Three status lamps sit on a level circuit board inside a breaker module, but must be seen from the front. This part brings their light to the case's front wall.

- Axes: y rearward, z up; everything lies in one upright plane.
- Lamps: on the board's top at z = 141.6, up to 1 mm tall, at y = -7.8, -4.9 and -2.0.
- Front wall: outer face y = -14.6, inner face y = -12.4, with 2.2 mm holes at z = 167.5, 174.7 and 181.9.
- Keep the three signals apart and the ends flush with the wall's outer face.
- The part is put in from behind the wall and glued to it, before the case closes over the board.
- No load beyond handling; up to 30 °C outside. 20,000 a year.

Light has to turn from upright to level, three times, within a few millimetres. Clear PC in a polished mould does this as one piece, and because all three centre lines share a plane, the mould simply parts there.

Each path is a 2 mm rod, starting 1.2 above the board to clear its lamp. The foremost lamp feeds the lowest hole and the rearmost the highest, so the rods nest without crossing. Their bend radii are 4.6, 7.5 and 10.4. Even the tightest is 2.3 rod diameters, which limits the light lost at the bend.

Two thin bars, 1.2 across, join the rods. The lower one keeps their feet at the lamps' 2.9 spacing. The upper one seats on the inside of the front wall and sets how far the ends come through. Small 0.25 bevels help the ends into their holes.

CAD program (FreeCAD, mm):

```python
"""Light pipe. Three rods from the board's LEDs to the housing's front, on x = 0."""

import math
import FreeCAD as App
import Part
from FreeCAD import Vector

FRONT = -15
WALL = 2.2
DRAFT = 1
LIGHT_X = 22
LIGHTS_Z = [167.5 + 7.2 * k for k in range(3)]
BOARD_Z = 140
BOARD_T = 1.6
BOARD_TOP = BOARD_Z + BOARD_T
PIPE_D, LEDS_Y = 2, [-7.8 + 2.9 * k for k in range(3)]


def lean(length, angle=DRAFT):
    return length * math.tan(math.radians(angle))


foot, tip = BOARD_TOP + 1.2, FRONT + lean(LIGHT_X)
stop = tip + WALL + 0.02

rods = []
for y, z in zip(LEDS_Y, LIGHTS_Z):
    radius = y - stop  # two diameters and more
    leg = Part.makeCylinder(PIPE_D / 2, z - radius - foot, Vector(0, y, foot))
    disc = Part.Face(Part.Wire(Part.makeCircle(PIPE_D / 2, Vector(0, y, z - radius))))
    bend = disc.revolve(Vector(0, stop, z - radius), Vector(1, 0, 0), 90)
    arm = Part.makeCylinder(PIPE_D / 2, stop - tip, Vector(0, tip, z), Vector(0, 1, 0))
    arm = arm.makeChamfer(0.25, [e for e in arm.Edges if abs(e.CenterOfMass.y - tip) < 0.01])  # lead-in
    rods.append(leg.multiFuse([bend, arm]).removeSplitter())

# tie bars; the upper one seats on the front wall
bars = [
    Part.makeBox(1.2, LEDS_Y[2] - LEDS_Y[0], 3, Vector(-0.6, LEDS_Y[0], foot + 4)),
    Part.makeBox(1.2, 1.2, LIGHTS_Z[2] - LIGHTS_Z[0], Vector(-0.6, stop, LIGHTS_Z[0])),
]

result = rods[0].multiFuse(rods[1:] + bars).removeSplitter()
Part.show(result)
```
